On the outer side of a robot's upper arm, a round well about 162 mm across gives access to the shoulder screws and a grease drain, and it needs a cover that keeps dust and knocks out. The cover lies on a machined face about 205 mm across, with six M5 threads spaced evenly on a 180 mm circle; toward the elbow, the arm's wall rises beside that face along a 210 mm circle. It comes off only for service, carries no load beyond a hand or a dropped spanner, and is wanted 300 times a year.

A flat disc does this job. I cut it by laser from 1.9 mm DC01 sheet and paint it with the arm; there is nothing to bend.

At 196 mm across it overlaps the well by about 17 mm all round and stays 7 mm clear of the arm's wall, so a blade can get under the edge once the screws are out. Six 5.5 mm holes on the 180 mm circle leave 8 mm from their centres to the edge. The grease is held by its own drain screw behind the lid, so I leave out a gasket.

CAD program (FreeCAD, mm):

```python
"""Hub lid."""

import FreeCAD as App
import Part
from FreeCAD import Vector
from math import cos, radians, sin

CLEARANCE = {3: 3.4, 4: 4.5, 5: 5.5, 6: 6.6, 8: 9, 10: 11, 12: 13.5}  # ISO 273, medium

LID_SHEET = 1.9
HUB_LID = 196
HUB_LID_SCREWS = (5, 180, 6)  # size, bolt circle diameter, count

d = HUB_LID
thickness = LID_SHEET
size, circle, count = HUB_LID_SCREWS

piece = Part.makeCylinder(d / 2, thickness)

holes = []
for k in range(count):
    a = radians(360 * k / count)
    point = Vector(circle / 2 * cos(a), circle / 2 * sin(a), -1)
    holes.append(Part.makeCylinder(CLEARANCE[size] / 2, thickness + 2, point))

result = piece.cut(Part.makeCompound(holes))
Part.show(result)
```
